Ten fins a year for a white display aircraft. Each stands on the spine of a hollow tail cone, at about z 35, and rises to z 190; y is the station, counted aft from a datum 4.5 mm ahead of the nose. The outline is given: it sweeps back from station 450 or so at the root to 574 at the tip, 8 mm thick below and 1.4 at the top. The rudder's hinge line should be visible.

The cone offers a slot with round ends, 40.4 × 4.9 mm, centred at y 482.5, with its floor at z 19. The fin is glued there and to the spine, which is supplied as a surface.

A visitor may push sideways at the tip with 3 N. The aircraft is nearly tail-heavy on its wheels, so keep this light. Our resin printer takes 190 × 120 × 200 mm.

With its root included the fin is 170 mm tall, which the resin printer takes standing up. Resin therefore does it in one piece.

A tongue of 40 × 4.5 mm goes down to z 20, 1 mm short of the slot's floor, so that the root closes on the spine first. The push of 3 N acts 155 mm above the spine: 465 N·mm / 129 mm³ gives 3.6 MPa in the tongue, which is low for resin.

To save mass at the tail, the blade is hollow from z 43 to 150, with skins of about 1.2 mm at its thickest. Liquid resin would stay trapped in there, so two 3 mm drains lead down through the root behind the tongue. The joint hides them.

The root is cut to the spine's surface with 0.1 mm for glue. The hinge line is a groove 0.6 mm wide and 0.15 deep, just behind the hollow.

The model, in CadQuery:

```python
"""Fin."""

import math
import cadquery as cq

GLUE = 0.1  # bond line on open faces
LEAD = 0.3  # lead-in chamfers
EDGE = 0.9  # thickness of trailing edges
LINE_W, LINE_DEEP = 0.6, 0.3  # panel lines
ACROSS = 66
FUSELAGE = (
    (4.5, 0.6, -48.6, -47.4, -48, 2, 2),
    (4.8, 2.6, -50.3, -45.4, -47.9, 2, 2),
    (6, 6, -53, -42, -47.5, 2, 2),
    (10, 11.5, -56.5, -36.5, -46.5, 2, 2.1),
    (25, 23, -61.5, -21, -43, 2.1, 2.3),
    (54, 35, -65.5, 0, -37, 2.2, 2.5),
    (102, 47, -69, 25, -29, 2.4, 2.7),
    (151, 53, -72, 41, -22, 2.6, 2.8),
    (200, 55, -72, 47.5, -15, 2.8, 2.8),
    (250, 52, -68.5, 48, -8, 2.8, 2.7),
    (300, 44, -57.5, 44, 0, 2.7, 2.5),
    (350, 33, -40, 40, 7, 2.5, 2.3),
    (400, 23, -19, 37, 14, 2.3, 2.1),
    (450, 16, -2, 35, 18, 2.2, 2),
    (500, 12, 7, 34, 21, 2.1, 2),
    (548, 8, 13, 32, 22, 2, 2),
    (563, 5, 17, 28, 22.5, 2, 2),
    (567, 2.4, 20, 25, 22.5, 2, 2),
    (567.8, 0.6, 21.9, 23.1, 22.5, 2, 2),
)
CHINE = 15  # the more a section's nose droops, the sharper it is; at this droop it is a wedge
FIN = (
    (0, 28, 438, 544, 8, 90, 0),
    (0, 38, 458, 545, 8, 90, 0),
    (0, 48, 473, 546, 7.6, 90, 0),
    (0, 67, 485, 548, 7, 90, 0),
    (0, 145, 519, 564, 5, 90, 0),
    (0, 172, 531, 571, 4.2, 90, 0),
    (0, 183, 540, 573, 3.4, 90, 0),
    (0, 188, 552, 574, 2.2, 90, 0),
    (0, 190, 564, 574, 1.4, 90, 0),
)
FIN_ROOM = ((0, 43, 473, 524, 5.4, 90, 0), (0, 50, 478, 525, 5.2, 90, 0), (0, 67, 488, 529, 4.7, 90, 0), (0, 150, 524, 550, 2.6, 90, 0))
FIN_DRAIN_D, FIN_DRAINS_Y = 3, (506, 511.5)  # in its root, behind the tongue
RUDDER = ((529, 44), (590, 44), (590, 168), (559, 168))
TONGUE_Y, TONGUE_L, TONGUE_T, TONGUE_Z, TONGUE_TOP = 482.5, 40, 4.5, 20, 37


def spaced(rows, count, crowd=0):
    """Rows at even steps (closer toward the ends, by `crowd`), on curves that pass through the given ones and never overshoot them."""
    steps = [math.dist(a[:4], b[:4]) for a, b in zip(rows, rows[1:])]
    rates = [[(v - u) / h for u, v in zip(a, b)] for a, b, h in zip(rows, rows[1:], steps)]
    slopes = [rates[0], *([2 * p * q / (p + q) if p * q > 0 else 0 for p, q in zip(a, b)] for a, b in zip(rates, rates[1:])), rates[-1]]
    out = []
    for i in range(count):
        u = i / (count - 1)
        s, k = sum(steps) * (u - crowd * math.sin(math.tau * u) / math.tau), 0
        while k < len(steps) - 1 and s > steps[k]:
            s, k = s - steps[k], k + 1
        t, h = s / steps[k], steps[k]
        ends = zip(rows[k], rows[k + 1], slopes[k], slopes[k + 1])
        out.append([a + t * t * (3 - 2 * t) * (b - a) + t * (1 - t) * h * ((1 - t) * p - t * q) for a, b, p, q in ends])
    return out


def inset(rows, wall):
    """The rows of the surface that lies a wall's thickness under a hull."""
    out = []
    for k, row in enumerate(rows):
        a, b = rows[max(k - 1, 0)], rows[min(k + 1, len(rows) - 1)]
        flare = [way * (b[i] - a[i]) / (b[0] - a[0]) for i, way in ((1, 1), (2, -1), (3, 1))]
        along = wall * math.sin(math.atan(sum(flare) / 3))
        half, bottom, top = (f * along - wall * math.hypot(1, f) for f in flare)
        out.append([row[0] + along, row[1] + half, row[2] - bottom, row[3] + top, *row[4:]])
    return [row for row in out if min(row[1], row[4] - row[2], row[3] - row[4]) > 0.4]


def hull_section(y, half, bottom, top, mid, above, below):
    """Two half superellipses that meet at the widest level."""
    edges, step = [], math.pi / 12
    for high, n in ((top - mid, above), (bottom - mid, below)):
        rays = [(math.cos(k * step), math.sin(k * step)) for k in range(13)]
        rays = [(c / (reach := (abs(c) ** n + abs(s) ** n) ** (1 / n)), s / reach) for c, s in rays]
        points = [cq.Vector(half * c, y, mid + high * s) for c, s in rays]
        tangents = [cq.Vector(0, 0, way * high * step) for way in (1, -1)]
        edges.append(cq.Edge.makeSpline(points, tangents=tangents, parameters=list(range(13)), scale=False))
    return cq.Wire.assembleEdges(edges)


def foil_section(nose, aft, up, chord, thick, edge, droop=0):
    """A NACA four-digit section with a blunt trailing edge."""
    points = []
    for k in range(-10, 11):
        s = (1 - math.cos(k * math.pi / 10)) / 2
        t = s ** (1 + 0.8 * droop / CHINE)
        half = 5 * (thick - edge / 3) * (0.2969 * t**0.5 - 0.126 * t - 0.3516 * t**2 + 0.2843 * t**3 - 0.1036 * t**4) + edge * t / 2
        points.append(nose + aft * (chord * s) + up * (math.copysign(half, k) - droop * max(1 - 2 * s, 0) ** 2))
    run = [math.sin(k * math.pi / 24) for k in range(-10, 11)]
    return cq.Wire.assembleEdges([cq.Edge.makeSpline(points, parameters=run), cq.Edge.makeLine(points[-1], points[0])])


def hull(rows, wall, count):
    sections = [hull_section(*row) for row in inset(spaced(rows, count, 0.7), wall)]
    return cq.Workplane(obj=cq.Solid.makeLoft(sections))


def foil(rows, count, edge=EDGE, wall=0):
    sections = []
    for x, z, front, back, thick, lean, droop in spaced(rows, count):
        up = cq.Vector(-math.sin(math.radians(lean)), 0, math.cos(math.radians(lean)))
        sections.append(foil_section(cq.Vector(x, front + wall, z), cq.Vector(0, 1, 0), up, back - front - 2 * wall, thick - 2 * wall, edge - 2 * wall, droop))
    return cq.Workplane(obj=cq.Solid.makeLoft(sections))


def fuselage(wall=0):
    return hull(FUSELAGE, wall, 64)


def across(corners, grow):
    """A side view, grown or shrunk all round and drawn out through the whole width."""
    return cq.Workplane("YZ").polyline(corners).close().offset2D(grow, "intersection").extrude(ACROSS, both=True)


def panel_line(corners, grow, under):
    """A groove along a side view, down to the surface `under`."""
    return across(corners, grow + LINE_W / 2).cut(across(corners, grow - LINE_W / 2)).cut(under)


tongue = (
    cq.Workplane("XY", origin=(0, TONGUE_Y, TONGUE_Z))
    .slot2D(TONGUE_L, TONGUE_T, 90)
    .extrude(TONGUE_TOP - TONGUE_Z)
    .faces("<Z")
    .edges()
    .chamfer(LEAD)
)
drains = (
    cq.Workplane("XY", origin=(0, 0, FIN_ROOM[1][1]))
    .pushPoints([(0, y) for y in FIN_DRAINS_Y])
    .circle(FIN_DRAIN_D / 2)
    .extrude(-TONGUE_TOP)
)

fin = (
    foil(FIN, 32)
    .cut(fuselage(-GLUE))
    .union(tongue)
    .cut(panel_line(RUDDER, 0, foil(FIN[:-2], 32, EDGE, LINE_DEEP / 2)))
    .cut(foil(FIN_ROOM, 16))
    .cut(drains)
)

result = fin
```
